Each of the two arms of a bottle clamp swings 6° on one of these posts, dry and under daily spray, and 4,000 are needed a year. Heights count from the top of the 4.5 mm steel plate that holds the post in a 7.5 mm H7 hole and on which the arm slides: the arm, moulded in PPS with 40% glass fibre, has a 9 mm H7 bore and is 9.35 ±0.03 mm high, and a bolt with an M6 thread, 8 mm long under its head, is tightened to 3 N m on the post's end and must leave the arm 0.10 to 0.20 mm of end play. Cam, neck and magnet together push the arm sideways against the post with up to 150 N, at about half the arm's height.

End play decides the shape. One length, from shoulder to end face, sets it: 9.5 ±0.02 mm against the arm's 9.35 ±0.03 mm leaves 0.10 to 0.20 mm. Foot, shoulder and journal are turned in one chucking, then the end is faced to length from the shoulder.

Stainless 316 suits the spray and gives the arm a smooth dry track. The journal is 8.94 mm, 0.06 mm under the bore. At 150 N the pressure is 150 / (9 × 9.35) = 1.8 MPa.

The foot is 7.53 mm, a press fit, and the step up to the journal stops it at the plate's top. A chamfer at its lower end leaves a groove for a laser weld from below. The M6 thread runs 9.5 mm deep, more than the bolt needs, and the hole stays blind so that no water passes through. At the shoulder, 150 N × 4.7 mm bends the hollow section with about 28 MPa.

The model, in build123d:

```python
"""Bearing post."""

from math import radians, tan
from build123d import *

PLATE_T = 4.5
POST_HOLE_D = 7.5
DRILL_POINT = 140
THRUST_Z = 9.35
END_PLAY = 0.15
JOURNAL_D, JOURNAL_LENGTH, JOURNAL_CHAMFER = 8.94, THRUST_Z + END_PLAY, 0.3
POST_FOOT_D = POST_HOLE_D + 0.03
POST_THREAD_DEPTH, POST_HOLE_DEPTH = 9.5, 11
THREAD_D = 6
THREAD_PITCH = 1


def nearest(shapes, *points):
    return [shapes.sort_by_distance(point)[0] for point in points]


def tapped_hole(diameter, pitch, thread_depth, hole_depth):
    """The room of a blind tapped hole that runs down from the origin."""
    core_r = (diameter - pitch) / 2
    with BuildPart() as room:
        with BuildSketch(Plane.XZ):
            Polygon(
                (0, 0), (0, -hole_depth - core_r / tan(radians(DRILL_POINT / 2))), (core_r, -hole_depth),
                (core_r, -thread_depth), (diameter / 2, -thread_depth), (diameter / 2, 0), align=None)
        revolve(axis=Axis.Z)
    return room.part


with BuildPart() as post:
    with BuildSketch(Plane.XZ):
        Polygon(
            (0, -PLATE_T), (POST_FOOT_D / 2, -PLATE_T), (POST_FOOT_D / 2, 0), (JOURNAL_D / 2, 0), (JOURNAL_D / 2, JOURNAL_LENGTH),
            (0, JOURNAL_LENGTH), align=None)
    revolve(axis=Axis.Z)
    chamfer(nearest(post.edges(), (0, POST_FOOT_D / 2, -PLATE_T), (0, JOURNAL_D / 2, JOURNAL_LENGTH)), JOURNAL_CHAMFER)
    add(Pos(0, 0, JOURNAL_LENGTH) * tapped_hole(THREAD_D, THREAD_PITCH, POST_THREAD_DEPTH, POST_HOLE_DEPTH), mode=Mode.SUBTRACT)

result = post.part
```
